- Link of a two-stage scissor lift. One pattern serves every straight arm: six per robot, 9,000 a year.
- Datum: first end pivot. The middle pivot is at 160 mm, the far one at 320 mm.
- First and middle pivots take a bush or pin of 14 mm. The far one seats a 10 mm shaft: in four arms it is tapped M6 and reaches 5 mm in, in two it is pressed and passes through.
- Arms lie side by side in planes 9.5 mm apart, and need 1.5 mm between them. The next arm sweeps across the outer face.
- With the lift down, the deck lies 19 mm above the top pivots.
- Worst case, lift down, arm rising 46 mm over its length: 2.75 kN level at one end, 1.38 kN the same way at the other, 4.1 kN back at the middle, and 100 N upright at each end.
- Dry indoor use.

The plane spacing allows 8 mm of plate, so the arm is flat S355, laser-cut. Its three eyes are drilled and reamed in one jig, because unequal pitches would twist the lift.

It is 30 mm wide with round ends, which leaves 4 mm under the deck. The weakest place is the middle eye. There, 2.75 kN x 23 mm less 100 N x 158 mm gives 47.5 N m. Over 1,080 mm³ that is 44 MPa, and the thrust along the arm adds about 21 MPa. The 4.1 kN also acts one plane, 9.5 mm, to the side. Half of that 39 N m on each side of the eye, over 171 mm³, adds up to 114 MPa. The sum, about 180 MPa, is half of what S355 bears.

The shaft's eye is countersunk for an M6 screw. Its head lies flush, so the next arm can sweep over it, and it draws the arm against the shaft's shoulder.

The part in FreeCAD (millimetres):

```python
"""Straight arm. The shaft's screw lies flush, because the next arm sweeps over it."""

import FreeCAD as App
import Part
from FreeCAD import Vector

ARM_L = 320
ARM_W = 30
ARM_T = 8
EYE_D = 14
SEAT_D = 10
SUNK_HEAD = 2.24
Z = Vector(0, 0, 1)
ARM_HOLES = [((0, 0), EYE_D), ((ARM_L / 2, 0), EYE_D), ((ARM_L, 0), SEAT_D)]


def arm_outline():
    r = ARM_W / 2
    edges = [
        Part.LineSegment(Vector(0, -r, 0), Vector(ARM_L, -r, 0)).toShape(),
        Part.Arc(Vector(ARM_L, -r, 0), Vector(ARM_L + r, 0, 0), Vector(ARM_L, r, 0)).toShape(),
        Part.LineSegment(Vector(ARM_L, r, 0), Vector(0, r, 0)).toShape(),
        Part.Arc(Vector(0, r, 0), Vector(-r, 0, 0), Vector(0, -r, 0)).toShape(),
    ]
    return Part.Face(Part.Wire(edges))


def eyed_plate(sketch, holes):
    plate = sketch.extrude(Z * ARM_T)
    for (x, y), d in holes:
        plate = plate.cut(Part.makeCylinder(d / 2, ARM_T, Vector(x, y, 0)))
    return plate


arm = eyed_plate(arm_outline(), ARM_HOLES)
sink_r = 3 * SUNK_HEAD
# 90 degree countersink: as deep as its radius
arm = arm.cut(Part.makeCone(sink_r, 0, sink_r, Vector(ARM_L, 0, ARM_T), -Z))

result = arm
Part.show(result)
```
